The neck cover of a serving robot is a loose plastic tube, 96 mm outside and 90 mm inside, weighing about 0.1 kg. It needs a level seat that pushes it gently up against the head through a foam ring, 102 mm outside and 88 mm inside. The seat's upper face lies 68 mm above the foot of a 20 mm steel post, which passes through its centre and carries it by a weld. The collar of the body shell leaves a space 120 mm across. The head's weight doesn't rest here. Production is 200 a year.

Almost nothing loads this seat, so the weld and the foam ring decide its shape. I make it a flat disc of 3 mm mild steel, which joins the steel post directly and is laser cut in one pass.

It is 102 mm across, so the foam ring is supported to its edge, with at least 9 mm left to the collar all round. The centre hole is 20.3 mm: the disc slides down the post, but the play lets it tilt by about 4.5°, which is 8 mm from edge to edge. So a jig holds it level for welding, with its underside 65 mm above the post's foot.

Four 20 mm holes lie between post and foam. They take out about 30 g and end 5 mm inside the foam's inner edge, so the ring keeps an unbroken seat.

The model, in CadQuery:

```python
"""Neck disc. The neck stands on it, on its pad. z = 0 is its underside, 65 mm above the post's foot."""

import cadquery as cq

NECK_PAD = (102, 88)
POST_D = 20
NECK_DISC_T = 3

result = (
    cq.Workplane("XY")
    .circle(NECK_PAD[0] / 2)
    .circle((POST_D + 0.3) / 2)
    .extrude(NECK_DISC_T)
    .cut(
        cq.Workplane("XY")
        .polarArray(29, 45, 360, 4)
        .circle(10)
        .extrude(NECK_DISC_T)
    )
)
```
